The plate holds one end of a belt conveyor's roller. Datum: the roller's axis at the frame's outer face; x inward, y toward the frame, z up.

The frame is a 40 x 80 slotted profile that starts at y = 60, with M6 slots at z = -32 and 8. The roller's 20 mm journal carries a sealed 20 x 42 x 12 bearing from x = 0 to -12, and this side locates the roller endways. A gearmotor goes on the outside: flange 74 x 60, four M6 holes on 58 x 44, spigot 36 x 2, all centred on the axis. At the conveyor's other end the same part has no motor; there a 36 mm cap closes it, and a jack screw at z = -12 pushes its frame-side edge to tighten the belt. The earth wire in the motor's cable also earths the frame, through this plate and its screws.

Loads: 1 kN of belt pull toward the frame, 45 N m from the motor. Two per conveyor, 600 a year.

Bearing and gearmotor must share one axis, so both seats are bored in one plate of 6061-T6, milled from block in two set-ups.

The thickness adds up from the inside: 12 for the bearing, then a 3 mm ring of 36 bore that stops the bearing endways. The same bore centres the motor's 2 mm spigot, or holds the cap. The bearing seat is 42 K7.

The plate is 198 x 82. It reaches y = -38 and z = 30 to back the motor's flange, and runs 100 mm along the frame. Four M6 screws at y = 85 and 140 use both slots. They share the belt's pull at 250 N each. It acts 12 mm above their middle, and those 12 N m with the motor's 45 add about 420, so the worst screw carries about 600 N. Slackened, they let the plate slide in the slots, pushed by the jack screw on its square end.

The motor's four M6 threads go right through the 15 mm. The plate is anodised, with seats and threads masked, and also a ring 12 mm across under each frame screw's head: the frame's earth passes there, and anodising insulates.

The model, in CadQuery:

```python
"""Left roller plate."""

import cadquery as cq

CLEARANCE = {3: 3.4, 4: 4.5, 5: 5.5, 6: 6.6, 8: 9, 12: 13.5, 16: 17.5}
BEARING_6004 = (20, 27, 42, 12)
SEAT_6004 = 41.99
LEAD_IN = 0.5
SHEET = 2
PROFILE = 40
HALF = PROFILE / 2
CONVEYOR_Z = 856
ROLLER_Z = 868
CONVEYOR_TOP = CONVEYOR_Z + PROFILE
ROLLER_PLATE_T, ROLLER_PLATE_Y, ROLLER_PLATE_SCREWS = 15, (-38, 160), (85, 140)
SPIGOT = (36, 2)


def both(offset, middle=0):
    return middle - offset, middle + offset


ROLLER_SCREWS = [(y, z) for y in ROLLER_PLATE_SCREWS for z in both(HALF, CONVEYOR_Z - ROLLER_Z)]
GEARMOTOR_SCREWS = [(y, z) for y in both(29) for z in both(22)]

bottom = CONVEYOR_Z - PROFILE - ROLLER_Z
top = CONVEYOR_TOP + SHEET - ROLLER_Z

plate = (
    cq.Workplane("XY", origin=(-ROLLER_PLATE_T, ROLLER_PLATE_Y[0], bottom))
    .box(ROLLER_PLATE_T, ROLLER_PLATE_Y[1] - ROLLER_PLATE_Y[0], top - bottom, centered=False)
    .edges("|X")
    .fillet(6)
)

# bearing seat and spigot bore, then the screw holes
plate = (
    plate.faces(">X")
    .workplane(origin=(0, 0, 0))
    .pushPoints([(0, 0)])
    .cboreHole(SPIGOT[0], SEAT_6004, BEARING_6004[3])
    .pushPoints(ROLLER_SCREWS)
    .hole(CLEARANCE[6])
    .pushPoints(GEARMOTOR_SCREWS)
    .hole(6)  # M6 threads, at their major diameter
)

# lead-ins of the seat and the bore
plate = plate.faces(">X").edges(cq.selectors.RadiusNthSelector(-1)).chamfer(LEAD_IN)
plate = plate.faces("<X").edges(cq.selectors.RadiusNthSelector(-1)).chamfer(LEAD_IN)

result = plate
```
